- Job: the moving half of the end stop for a robot column's turn. It rides on a turntable ring and strikes a fixed, padded horn at either end.
- Ring: 70 mm high, 372 mm across. Its rim has a slot 44 mm wide over the full height, with a flat floor 174 mm from the axis. Two M8 holes are tapped into that floor on its centre line, 30 and 56 mm above the ring's underside.
- Column flange: lies on the ring and overhangs it. Beyond 187 mm from the axis its underside hangs 1 mm below the ring's top.
- Horn pads: 25 mm across, centred 185 mm from the axis and 27 mm below the ring's underside.
- A 4 mm switch cam hangs under the dog, its upper face 40 mm below the ring's underside, on two M4 screws 12 mm apart at radius 184.
- Worst load: the drive's peak of 3,700 N m pushing against a pad, from either side.
- Indoors, dusty. 200 a year.

At 185 mm from the axis, 3,700 N m is a push of 20 kN. It acts 27 mm below the ring, so the dog is a short cantilever.

I let the slot take that push, not the screws. The body is 44 mm wide less 0.04 mm of play and fills the slot for 67 mm of height. Two counterbored M8 only keep it there.

The body ends 67 mm above the ring's underside, 2 mm below the overhanging column flange. At 69 mm it would have no gap, and a dog slightly too high would hold the column off its seat.

Below the ring it narrows to a 26 mm nose, 20 mm thick. The neck slopes in with a 10 mm radius, and the highest bending stress there is about 130 MPa. S235 would leave little in hand for a blow, so it is C45, sawn from bright flat bar, milled all round and blackened.

The nose ends 40 mm down, where the cam's two M4 holes are tapped into its end face. They stop at about the pads' middle, below the neck.

The part in FreeCAD (millimetres):

```python
"""J1 dog. Lies in a slot in the ring's rim; its nose hangs below the ring.

x is across the slot, y up from the ring's underside, z outward from the slot's floor.
"""

import math
import FreeCAD as App
import Part
from FreeCAD import Vector

PITCH = {3: 0.5, 4: 0.7, 5: 0.8, 6: 1, 8: 1.25, 10: 1.5, 12: 1.75, 16: 2}
CLEAR = {3: 3.4, 4: 4.5, 5: 5.5, 6: 6.6, 8: 9, 10: 11, 12: 13.5, 16: 18}
SINK = {5: (9.5, 6), 6: (11, 7), 8: (15, 9), 10: (18, 11), 12: (20, 13)}
PLAY = 0.04  # comes off the body's width, to fit the slot
RING_H = 70
DOG_X, DOG_W, DOG_T, DOG_H, NOSE_W, DOG_HOLES = 174, 44, 20, 40, 26, (30, 56)
J1_CAM_HOLES = [(DOG_X + DOG_T / 2, y) for y in (-6, 6)]


def point(d, angle=140):
    """How far a drill's tip runs ahead."""
    return d / 2 / math.tan(math.radians(angle / 2))


def blind(shape, places, way, d, depth):
    """A tapped hole that ends in its drill's point."""
    core, deeper = d - PITCH[d], depth + 3 * PITCH[d]
    for place in places:
        shape = shape.cut(Part.makeCylinder(d / 2, depth, place, way))
        shape = shape.cut(Part.makeCylinder(core / 2, deeper, place, way))
        shape = shape.cut(Part.makeCone(core / 2, 0, point(core), place + way * deeper, way))
    return shape


def counterbore(shape, places, way, m, depth):
    wide, sunk = SINK[m]
    for place in places:
        shape = shape.cut(Part.makeCylinder(wide / 2, sunk, place, way))
        shape = shape.cut(Part.makeCylinder(CLEAR[m] / 2, depth, place, way))
    return shape


side, nose = (DOG_W - PLAY) / 2, NOSE_W / 2
half = [(nose, -DOG_H), (nose, -11), (side, 0), (side, RING_H - 3)]  # the top stays 2 below the column flange
points = [Vector(x, y, 0) for x, y in half + [(-x, y) for x, y in half[::-1]]]
dog = Part.Face(Part.makePolygon(points + points[:1])).extrude(Vector(0, 0, DOG_T))

corners = [Vector(x, -11, DOG_T / 2) for x in (-nose, nose)]
dog = dog.makeFillet(10, [e for e in dog.Edges if any(e.CenterOfMass.distanceToPoint(c) < 0.01 for c in corners)])

dog = counterbore(dog, [Vector(0, y, DOG_T) for y in DOG_HOLES], Vector(0, 0, -1), 8, DOG_T)
dog = blind(dog, [Vector(y, -DOG_H, x - DOG_X) for x, y in J1_CAM_HOLES], Vector(0, 1, 0), 4, 10)

result = dog
Part.show(result)
```
